- Runs down the outside of a child's lower leg and passes a knee drive's torque to two leg cuffs.
- Datum: knee axis; distances run down the leg.
- Knee arm: a flat aluminium paddle, 30 wide and 5 thick, with its tip at 101 mm. It has 6.35 mm holes at 52, 62, 72, 82 and 92 mm. The leg lies on one side of it.
- Cuffs: each is held by two M5 bolts 25.4 mm apart. In the usual setting their middles stand at 132.7 and 234.3 mm; they must be movable for other children.
- Load: 21.1 Nm in a stall, in the plane of walking, which may all reach the lower cuff.
- The child swings its weight at every step. Indoor use.
- Ten a year.

Weight far from the knee costs drive torque, so this is a hollow nylon bar, sintered flat: 204 long, 38 wide and 16.5 thick.

The arm slides 50 mm into a fitted pocket, 0.4 mm over its width and thickness. The pocket's walls take the torque, and two M6 bolts through the arm, in heat-set inserts on the leg's side, hold it.

Below the pocket two cores run out at the ankle end, where loose powder leaves. Just there a stall gives 21.1 × (234 - 107) / 234 = 11.5 Nm, about 6 MPa across the 38 mm width.

Between the cores a 12 mm web stays solid, because the cuff bolts clamp through it and would crush a hollow bar. It has eleven 5.3 mm holes at 12.7 mm pitch, half the spacing of a cuff's two bolts, so each cuff moves in 12.7 mm steps. The outer edges are rounded to 9 mm against knocks.

CAD program (CadQuery, mm):

```python
"""Shank bar. The origin is on the knee axis; the bar runs down the leg along -x, and +z points away from the leg."""

import cadquery as cq

ARM_Z = 6
ARM_T = 5
PADDLE = 30
ARM_TIP = 101
ARM_MID = ARM_Z + ARM_T / 2
ARM_HOLE_D, ARM_HOLE_PITCH, ARM_HOLE_MID = 6.35, 10, 72
BAR_FROM, BAR_L, BAR_W, BAR_T, BAR_INNER = 51, 204, 38, 16.5, 9  # inner: from the middle of the arm to the face toward the leg
BAR_HOLE_FIRST, BAR_HOLE_PITCH, BAR_HOLES = 69, 12.7, 11
BAR_WEB, BAR_CORE = 12, (10.5, 11.5)  # the web that the cuff bolts clamp, between two cores
KNEE_INSERT_D = 7  # the stated hole of an M6 heat-set insert


def boss(d, z0, z1, spots):
    return cq.Workplane("XY", origin=(0, 0, z0)).pushPoints(spots).circle(d / 2).extrude(z1 - z0)


ARM_HOLES = [(-ARM_HOLE_MID + k * ARM_HOLE_PITCH, 0) for k in range(-2, 3)]
BAR_Z = (ARM_MID - BAR_INNER, ARM_MID - BAR_INNER + BAR_T)
BAR_HOLE_X = [-BAR_FROM - BAR_HOLE_FIRST - k * BAR_HOLE_PITCH for k in range(BAR_HOLES)]
KNEE_BOLTS = [ARM_HOLES[1], ARM_HOLES[3]]


def make_shank_bar():
    bar = (
        cq.Workplane("YZ", origin=(-BAR_FROM, 0, sum(BAR_Z) / 2))
        .rect(BAR_W, BAR_T)
        .extrude(-BAR_L)
        .edges("|X and >Z")
        .fillet(9)
        .edges("|X and <Z")
        .fillet(1.5)
    )
    # pocket for the knee arm
    pocket = (
        cq.Workplane("YZ", origin=(-BAR_FROM, 0, ARM_MID))
        .rect(PADDLE + 0.4, ARM_T + 0.4)
        .extrude(-(ARM_TIP - BAR_FROM + 1))
    )
    # two cores, open at the ankle
    cores = (
        cq.Workplane("YZ", origin=(-ARM_TIP - 6, 0, ARM_MID - 1.3))
        .pushPoints([(side * (BAR_WEB + BAR_CORE[0]) / 2, 0) for side in (1, -1)])
        .rect(*BAR_CORE)
        .extrude(-BAR_L)
        .edges("|X")
        .fillet(4.5)
    )
    return (
        bar.cut(pocket)
        .cut(cores)
        .cut(boss(5.3, *BAR_Z, [(x, 0) for x in BAR_HOLE_X]))
        .cut(boss(ARM_HOLE_D, *BAR_Z, ARM_HOLES[1:4]))
        .cut(boss(KNEE_INSERT_D, BAR_Z[0], ARM_MID, KNEE_BOLTS))
    )


result = make_shank_bar()
```
